To reach a servo motor's encoder, a fitter takes off this cover, which otherwise keeps water jets out. It closes a housing whose end face is a cross, 56.9 mm overall with arms 38.9 mm wide, around a 50 H7 bore 6 mm deep; four M3 threads lie on a 56.6 mm circle at 32° from horizontal and every 90°, seen from the rear. Leads fill the housing almost up to the joint face within a 41 mm circle, nothing may stand more than 5 mm behind that face, the only load is the seal's grip, and the yearly need is 12,000.

The cover carries no load, so 3 mm of die-cast A380 is enough. Its outline follows the housing's cross and narrows with 3° of draft, and the outer edge is rounded 0.8 mm.

A turned spigot, 49.96 mm across and 5.5 mm long, enters the bore. It only has to seal, so it is looser than a centring fit. Its groove takes a 47 × 1.5 O-ring, squeezed 20%. The spigot is a ring about 43 mm across inside, open to the joint face, which leaves the leads their room.

Countersinks let the four M3 heads lie flush. The screw holes stand outside the 50 mm bore, so they need no seals of their own.

An O-ring sticks after years of heat. Two notches, 5 mm wide and 1 mm deep, take a screwdriver blade at the joint, outside the seal.

CAD program (FreeCAD, mm):

```python
"""Rear cover."""

import math
import FreeCAD as App
import Part
from FreeCAD import Vector

STOCK = 0.5  # machining stock on the castings
TOOL_R = 0.2  # root of turned shoulders
CAST_R = 0.8  # inside corners of the castings
CORE_DRAFT = 3.5  # on short cores
BREAK = 0.3
FLANGE = 58
AXIS_HEIGHT = FLANGE / 2
SPIGOT_L, SPIGOT_INSIDE = 5.5, 44
COVER_SPIGOT_D = 49.96  # it only seals
SPIGOT_LEAD = 0.8
GROOVE_D, GROOVE_W, GROOVE_FROM = 47.6, 2, 1.5
EDGE_R, HOLLOW_R = 1.5, 3
REAR_L, COVER_T = 41, 3
REAR_ARM, SWELL_L, REAR_DRAFT = 20, 7.5, 0.9
COVER_DRAFT, COVER_EDGE_R = 3, 0.8
PRY_W, PRY_H, PRY_FROM, PRY_ASIDE, PRY_ANGLES = 5, 1, 25.6, -11, (180, 270)  # notches for a blade, outside the seal
COVER_CIRCLE, COVER_ANGLE = 56.6, 32
COVER_HOLE = 3.4
COVER_SINK = 6.8
ORIGIN, AXIS = Vector(0, 0, 0), Vector(0, 0, 1)


def lean(depth, angle):
    return depth * math.tan(math.radians(angle))


def profile(points):
    """A flat face through the points."""
    return Part.Face(Part.makePolygon(points + points[:1]))


def rounded_rectangle(cx, cy, width, height, radius, z):
    x, y = width / 2 - radius, height / 2 - radius
    arcs = []
    for dx, dy, start in ((x, y, 0), (-x, y, 90), (-x, -y, 180), (x, -y, 270)):
        angles = [math.radians(start + turn) for turn in (0, 45, 90)]
        arcs.append([Vector(cx + dx + radius * math.cos(a), cy + dy + radius * math.sin(a), z) for a in angles])
    edges = []
    for arc, following in zip(arcs, arcs[1:] + arcs[:1]):
        edges.append(Part.Arc(*arc).toShape())
        edges.append(Part.LineSegment(arc[2], following[0]).toShape())
    return Part.Wire(edges)


def cover_body():
    """The drafted cross: a middle with hollow corners, and four arms with rounded ends."""
    less = lean(REAR_L - SWELL_L, REAR_DRAFT)
    arm, reach = REAR_ARM - less, AXIS_HEIGHT - less
    inset = lean(COVER_T, COVER_DRAFT)
    # the nominal corner radii are at the bottom of the stock
    edge_r = EDGE_R - lean(STOCK, COVER_DRAFT)
    hollow_r = HOLLOW_R + lean(STOCK, COVER_DRAFT)
    middle = arm + hollow_r
    end, side = reach - edge_r, arm - edge_r

    body = Part.makeBox(2 * middle, 2 * middle, COVER_T, Vector(-middle, -middle, 0))
    for x in (-middle, middle):
        for y in (-middle, middle):
            body = body.cut(Part.makeCone(hollow_r, hollow_r + inset, COVER_T, Vector(x, y, 0)))

    limb = profile([
        Vector(middle, -arm, 0),
        Vector(middle, arm, 0),
        Vector(middle, arm - inset, COVER_T),
        Vector(middle, -arm + inset, COVER_T),
    ]).extrude(Vector(end - middle, 0, 0))
    tip = profile([
        Vector(end, -side, 0),
        Vector(reach, -side, 0),
        Vector(reach - inset, -side, COVER_T),
        Vector(end, -side, COVER_T),
    ]).extrude(Vector(0, 2 * side, 0))
    left = Part.makeCone(edge_r, edge_r - inset, COVER_T, Vector(end, side, 0), AXIS, 90)
    right = Part.makeCone(edge_r, edge_r - inset, COVER_T, Vector(end, -side, 0), AXIS, 90)
    right = right.rotated(Vector(end, -side, 0), AXIS, -90)

    arms = [piece.rotated(ORIGIN, AXIS, a) for a in (0, 90, 180, 270) for piece in (limb, tip, left, right)]
    body = body.multiFuse(arms).removeSplitter()
    return body.makeFillet(COVER_EDGE_R, [e for e in body.Edges if e.BoundBox.ZMin > COVER_T - 0.01])


def spigot():
    """The turned spigot with its groove, from its tip to the joint face."""
    r = COVER_SPIGOT_D / 2
    near, far = -GROOVE_FROM, -(GROOVE_FROM + GROOVE_W)
    points = [
        (SPIGOT_INSIDE / 2 - lean(SPIGOT_L, CORE_DRAFT), 0),
        (SPIGOT_INSIDE / 2, -SPIGOT_L),
        (r - lean(SPIGOT_LEAD, 30), -SPIGOT_L),
        (r, -SPIGOT_L + SPIGOT_LEAD),
        (r, far),
        (GROOVE_D / 2, far),
        (GROOVE_D / 2, near),
        (r, near),
        (r, 0),
    ]
    return profile([Vector(x, 0, z) for x, z in points]).revolve(ORIGIN, AXIS, 360)


def pry_notches():
    wires = []
    for z, less in ((-STOCK, 0), (PRY_H, lean(PRY_H + STOCK, 10))):
        wires.append(rounded_rectangle(PRY_FROM + PRY_W / 2, PRY_ASIDE,
                                       PRY_W - 2 * less, PRY_W + STOCK - 2 * less, CAST_R + BREAK - less, z))
    notch = Part.makeLoft(wires, True, True)
    return [notch.rotated(ORIGIN, AXIS, a) for a in PRY_ANGLES]


cover = cover_body().fuse(spigot()).removeSplitter()

# inside and outside roots of the spigot
for root, radius in ((SPIGOT_INSIDE / 2 - lean(SPIGOT_L, CORE_DRAFT), CAST_R), (COVER_SPIGOT_D / 2, TOOL_R)):
    cover = cover.makeFillet(radius, [
        e for e in cover.Edges
        if isinstance(e.Curve, Part.Circle)
        and abs(e.Curve.Center.z) < 1e-3
        and abs(e.Curve.Radius - root) < 1e-3
    ])

for notch in pry_notches():
    cover = cover.cut(notch)

sink = (COVER_SINK - COVER_HOLE) / 2  # 90 degree countersink
for i in range(4):
    a = math.radians(COVER_ANGLE + 90 * i)
    x, y = COVER_CIRCLE / 2 * math.cos(a), COVER_CIRCLE / 2 * math.sin(a)
    cover = cover.cut(Part.makeCylinder(COVER_HOLE / 2, COVER_T + 1, Vector(x, y, -1)))
    cover = cover.cut(Part.makeCone(COVER_HOLE / 2, COVER_SINK / 2, sink, Vector(x, y, COVER_T - sink)))

result = cover
Part.show(result)
```
